The housing of a laboratory robot needs a roof that also carries the hinges of a 0.8 kg clear lid, which folds back over it. Take the wall's front face, the near end of the wall and the plane on which the roof lies as datum. The end plates take M3 screws 5 and 610.5 mm along, at 24, 37, 124 and 188 mm back. The wall, 617 mm long, takes M3 screws 28.5 mm down at 5 and 610.5 mm along, and 19.5 mm down at 307 mm along. Three hinges have pairs of M4 screws 8.5 mm back, at 28.5 and 59.5, 291.5 and 322.5, and 554.5 and 585.5 mm along. Two rods that steady the hood's frame meet the front 19 mm down, 14 and 600 mm along, on M4 threads. The housing is 200 mm deep. It holds 230 V mains parts, so the roof must be earthed. Splashes of dilute acid occur. Yearly need: 60.

One sheet with one fold does all of this: a top 617 mm long, and a front flange that reaches 34.5 mm down over the wall. The fold closes the joint between roof and wall against splashes and stiffens the edge where the lid hangs. The hinge screws sit 10 mm behind the flange's face, close to that fold.

Sheet of 1.5 mm is too thin to tap for M4. The six hinge holes are therefore 5.4 mm, for press-in nuts, and the two rod holes are 4 mm, for press-in studs. All other holes are plain clearance for M3.

5052 aluminium folds to a 1.5 mm inside radius without cracking, and the cover weighs about 0.6 kg. It is laser-cut, bent once and powder coated against the acid. The seats of the screws into the end plates are masked under their heads before coating, as the roof is earthed through these screws. At 60 a year no press tool would pay.

The part in build123d (millimetres):

```python
"""Top cover. x runs back from the wall's front face, y along the wall, z up; the wall's near end is at y = 3, the plane on which the roof lies at z = 608.5."""

from build123d import *

NX = (-1, 0, 0)
PY = (0, 1, 0)
NZ = (0, 0, -1)
CLEAR = {2.5: 2.9, 3: 3.4, 4: 4.5, 5: 5.5, 10: 10.5}
CLINCH_HOLE = {3: 4.2, 4: 5.4}
SHEET, BEND_R = 1.5, 1.5  # covers and panels
LENGTH, DEPTH, TOP = 620, 200, 610
MID = LENGTH / 2
PLATE = 10
NEAR, FAR = 3, LENGTH - SHEET - PLATE  # where the two end plates begin
END_Y = (NEAR + PLATE / 2, FAR + PLATE / 2)
FLANGE_SCREW_Z = 580
FLANGE_Z, FLANGE_MID_Z = 574, 589  # the top cover's front flange, and its middle screw
TOP_SCREW_X = (24, 37, 124, 188)
TIES = [(17, 589.5), (LENGTH - 17, 589.5)]
HINGE_RISE = 3.5
LEAF_HOLE = 11
LEAF_PITCH = 31
LID_AXIS, LID_HINGES = (-2.5, TOP + HINGE_RISE), (47, MID, LENGTH - 47)
LID_LEAF_Y = [y + s * LEAF_PITCH / 2 for y in LID_HINGES for s in (-1, 1)]


def on_x(x, points):
    return [(x, y, z) for y, z in points]


def facing(points, way):
    """Places whose -z points along the way that a drill or screw goes."""
    return [Location(Plane(p, z_dir=-Vector(way))) for p in points]


def turned(profile):
    """A solid of revolution about z from its half section."""
    return Solid.revolve(Face(Wire.make_polygon([(r, 0, z) for r, z in profile])), 360, Axis.Z)


def bore(points, way, steps):
    """Holes of the half section (radius, depth)."""
    with Locations(*facing(points, way)):
        add(turned([(0, 0), *((r, -depth) for r, depth in steps), *([(0, -steps[-1][1])] if steps[-1][0] else [])]), mode=Mode.SUBTRACT)


def drill(points, way, d, depth):
    bore(points, way, [(d / 2, 0), (d / 2, depth)])


def rounded(corners):
    """An outline through (u, v) or (u, v, radius), anticlockwise."""
    with BuildSketch() as outline:
        Polygon(*[c[:2] for c in corners], align=None)
        for u, v, r in (c for c in corners if len(c) == 3):
            fillet(outline.vertices().sort_by_distance((u, v, 0))[0], r)
    return outline.sketch


def folded(path, t=SHEET, radii=BEND_R):
    """The section of a bent sheet. The path is one face, the metal lies to its left, the radii are the inside ones."""
    points = [Vector(p) for p in path]
    ways = [(b - a).normalized() for a, b in zip(points, points[1:])]
    left = [Vector(-w.Y, w.X) for w in ways]
    radii = radii if isinstance(radii, tuple) else (radii,) * (len(path) - 2)
    face, back = [path[0]], [tuple(points[0] + left[0] * t)[:2]]
    for k, r in enumerate(radii):
        convex = ways[k].cross(ways[k + 1]).Z > 0
        corner = points[k + 1] + (left[k] + left[k + 1]) * (t / (1 + left[k].dot(left[k + 1])))
        face.append((*path[k + 1], r + t * convex))
        back.append((corner.X, corner.Y, r + t * (not convex)))
    return rounded([*face, path[-1], tuple(points[-1] + left[-1] * t)[:2], *back[::-1]])


def along_y(section, y, mode=Mode.ADD):
    """Extrudes an (x, z) section between two y."""
    extrude(Plane.XZ.offset(-y[0]) * section, y[1] - y[0], PY, mode=mode)


with BuildPart() as cover:
    along_y(folded([(DEPTH, TOP), (-SHEET, TOP), (-SHEET, FLANGE_Z)]), (NEAR, LENGTH))
    drill([(x, y, TOP) for x in TOP_SCREW_X for y in END_Y], NZ, CLEAR[3], SHEET)
    drill([(LID_AXIS[0] + LEAF_HOLE, y, TOP) for y in LID_LEAF_Y], NZ, CLINCH_HOLE[4], SHEET)
    drill(on_x(0, [(y, FLANGE_SCREW_Z) for y in END_Y] + [(MID, FLANGE_MID_Z)]), NX, CLEAR[3], SHEET)
    drill(on_x(0, TIES), NX, 4, SHEET)  # for the tie rods' studs

result = cover.part
```
